Design the back plate of a rotor that spins a wafer cassette at up to 2,800 rpm in deionised water. Seen from the front, with the axis as datum (right, up), it carries:
- five rails on 2 mm dowels at (±47, −68), (±55, 65) and (0, 81.5);
- 9.5 mm rods at (±59, 19);
- a 9 mm rod at (0, 55.5);
- a balance rod with an 8 mm foot at (30.5, −106).

All are welded on. Behind it a drive flange has a 40 mm pilot, 1.8 mm high, and takes M6 screws 42 mm to either side of the axis; a third, on the axis, passes through it into the shaft. Peak torque is 3.9 N m. The rotor must pass through a 286 mm mouth, and the finished rotor needs a place where it can be balanced at this end.

Its own spin and the torque hardly load this plate. A solid disc this big, at 2,800 rpm, sees about 0.41 × 8,000 × 35.3² = 4 MPa, the hole on the axis doubles that at its edge, to 8 MPa, and the torque puts under 50 N on each outer screw. Location and welding set its shape. It is 316L, laser-cut and then turned on both faces so that it runs true.

The outermost socket, for the balance rod, reaches a radius of 114.4 mm, so a 241 mm disc leaves 6 mm outside it and passes the mouth easily. Rods stand in sockets 3 mm deep, which place their feet for welding. The sockets' 0.1 mm of play still lets a rod lean by 0.1/3, or about 2°, so a jig must hold it square. Behind the two 9.5 mm rods, 5.5 mm holes allow a second weld from the back.

At 10 mm thick, the 5 mm counterbore and the 2 mm pilot recess leave 3 mm under the middle screw. Three blind 12 mm holes in the back, 105 mm out, trim the balance without opening a path for water.

CAD program (CadQuery, mm):

```python
"""Rotor plate."""

from math import cos, radians, sin, tan
import cadquery as cq

CLEAR = {3: 3.4, 4: 4.5, 5: 5.5, 6: 6.6, 8: 9}
COUNTERBORE = {5: 9.5, 6: 11}
ROTOR_D = 241
ROTOR_PLATE_T = 10
ROTOR_EDGE = 1
SIDE_ROD_AT = (59, 19)
SIDE_ROD_D = 9.5
SIDE_RODS = [(s * SIDE_ROD_AT[0], SIDE_ROD_AT[1]) for s in (-1, 1)]
RETAINER_V = 55.5
RETAINER_ROD_D = 9
BALANCE_ROD_AT = (30.5, -106)
BALANCE_FOOT_D = 8
TRIM_D, TRIM_DEPTH, TRIM_R, TRIM_ANGLE, TRIM_STEP = 12, 3.5, 105, -52, 10
TRIM_ANGLES = [radians(TRIM_ANGLE + k * TRIM_STEP) for k in (-1, 0, 1)]
TRIM_HOLES = [(TRIM_R * cos(a), TRIM_R * sin(a), -ROTOR_PLATE_T) for a in TRIM_ANGLES]
ROD_SOCKET = 3
SOCKET_PLAY = 0.1
DOWEL_HOLE = (2.05, 3.2)
DOWEL_SOCKET = (2.3, DOWEL_HOLE[1])  # in this plate; DOWEL_HOLE is the one in the rails
PLUG_WELD_D = 5.5  # the side rods are also welded from behind the plate
LOWER_DOWEL, UPPER_DOWEL, RETAINER_DOWEL = (47, -68), (55, 65), (0, 81.5)
DOWELS = [(s * u, v) for u, v in (LOWER_DOWEL, UPPER_DOWEL) for s in (-1, 1)] + [RETAINER_DOWEL]
ROTOR_SCREW_U, ROTOR_SCREW_SEAT = 42, 5
ROTOR_SCREWS = [(u, 0) for u in (-ROTOR_SCREW_U, 0, ROTOR_SCREW_U)]
PILOT_D, PILOT_H = 40, 2


def drill(d, depth):
    """A drilled hole along +z, with the cone that a twist drill of 118 degrees leaves."""
    tip = d / 2 / tan(radians(59))
    return (
        cq.Workplane("XZ")
        .polyline([(0, 0), (d / 2, 0), (d / 2, depth), (0, depth + tip)])
        .close()
        .revolve(360, (0, 0, 0), (0, 1, 0))
    )


plate = (
    cq.Workplane("XY")
    .circle(ROTOR_D / 2)
    .extrude(-ROTOR_PLATE_T)
    .edges("%CIRCLE")
    .chamfer(ROTOR_EDGE)
)
plate = (
    plate.faces(">Z").workplane(origin=(0, 0, 0))
    .pushPoints(DOWELS)
    .hole(*DOWEL_SOCKET)
    .faces(">Z").workplane(origin=(0, 0, 0))
    .pushPoints([(0, RETAINER_V)])
    .hole(RETAINER_ROD_D + SOCKET_PLAY, ROD_SOCKET)
    .faces(">Z").workplane(origin=(0, 0, 0))
    .pushPoints([BALANCE_ROD_AT])
    .hole(BALANCE_FOOT_D + SOCKET_PLAY, ROD_SOCKET)
    .faces(">Z").workplane(origin=(0, 0, 0))
    .pushPoints(SIDE_RODS)
    .hole(PLUG_WELD_D)
    .faces(">Z").workplane(origin=(0, 0, 0))
    .pushPoints(ROTOR_SCREWS)
    .cboreHole(CLEAR[6], COUNTERBORE[6], ROTOR_SCREW_SEAT)
)

side_socket = drill(SIDE_ROD_D + SOCKET_PLAY, ROD_SOCKET).rotate((0, 0, 0), (1, 0, 0), 180)
for u, v in SIDE_RODS:
    plate = plate.cut(side_socket.translate((u, v, 0)))

pilot = cq.Workplane("XY", origin=(0, 0, -ROTOR_PLATE_T)).circle(PILOT_D / 2).extrude(PILOT_H)
plate = plate.cut(pilot)

trim_hole = drill(TRIM_D, TRIM_DEPTH)
for at in TRIM_HOLES:
    plate = plate.cut(trim_hole.translate(at))

result = plate
```
